- Interrupts the light of three slotted sensors, so that a slide knows its home and its ends of travel.
- Rides on the side of a moving carriage, on two M5 threads 50 apart. The screw line and that side face are the datum.
- Sensor slots: 5 wide, middle 7.2 out from the face; open at the top 16.5 below the screw line, closed 25.5 below it.
- At each end of the 250 stroke, a limit sensor stands 9.5 beyond the carriage's middle. It must switch 1 mm past the stroke.
- No load but its own weight at 500 mm/s; it may be knocked by hand.
- One per slide, 1,200 a year.

The switching points set the blade's width: 2 × (9.5 - 1) = 17 mm, centred between the screws, so one blade serves both limits.

Sheet steel, 2 thick, survives a knock and still has 1.5 on each side in the 5 mm slot. It is laser cut, bent twice into a step and zinc plated.

The upper part lies on the carriage, 64 x 14, with 5.5 holes for the M5 screws. Below it the blade steps out by 6.2, which puts its middle 7.2 from the face. The step's underside is 13 below the screw line, so it passes 3.5 above the sensors. The blade ends 23.5 below that line: 7 deep in the slot and 2 off its floor. Inner bend radius is 1.5.

The model, in CadQuery:

```python
"""Sensor flag.

The carriage's side face is at y = 67 and the screw line at z = 62, with z upward; x = 0 is the carriage's middle, midway between the screws.
"""

import cadquery as cq

CLEARANCE = {3: 3.4, 4: 4.5, 5: 5.5, 6: 6.6}
BASE_HALF = 67.5
WING_Y1 = 67
SIDE_PITCH, SIDE_Z = 50, 62
SENSOR_W = 13.4
FLAG_T, FLAG_L, FLAG_H, FLAG_CORNER, BLADE_W, FLAG_JOG_Z, BLADE_Z0, FLAG_BEND_R = 2, 64, 14, 2, 17, 49, 38.5, 1.5
BLADE_Y = BASE_HALF + SENSOR_W / 2

inner, outer, blade_y = FLAG_BEND_R, FLAG_BEND_R + FLAG_T, BLADE_Y - FLAG_T / 2

flag = (
    cq.Workplane("XZ", origin=(0, WING_Y1, SIDE_Z))
    .rect(FLAG_L, FLAG_H)
    .extrude(-FLAG_T)
    .edges("|Y")
    .fillet(FLAG_CORNER)
    .pushPoints([(-SIDE_PITCH / 2, 0), (SIDE_PITCH / 2, 0)])
    .circle(CLEARANCE[5] / 2)
    .cutBlind(-FLAG_T)
)

blade = (
    cq.Workplane("YZ", origin=(-BLADE_W / 2, 0, 0))
    .moveTo(WING_Y1, SIDE_Z)
    .lineTo(WING_Y1, FLAG_JOG_Z + outer)
    .tangentArcPoint((WING_Y1 + outer, FLAG_JOG_Z), relative=False)
    .lineTo(blade_y - inner, FLAG_JOG_Z)
    .tangentArcPoint((blade_y, FLAG_JOG_Z - inner), relative=False)
    .lineTo(blade_y, BLADE_Z0)
    .lineTo(blade_y + FLAG_T, BLADE_Z0)
    .lineTo(blade_y + FLAG_T, FLAG_JOG_Z + FLAG_T - outer)
    .tangentArcPoint((blade_y + FLAG_T - outer, FLAG_JOG_Z + FLAG_T), relative=False)
    .lineTo(WING_Y1 + FLAG_T + inner, FLAG_JOG_Z + FLAG_T)
    .tangentArcPoint((WING_Y1 + FLAG_T, FLAG_JOG_Z + FLAG_T + inner), relative=False)
    .lineTo(WING_Y1 + FLAG_T, SIDE_Z)
    .close()
    .extrude(BLADE_W)
)

result = flag.union(blade)
```
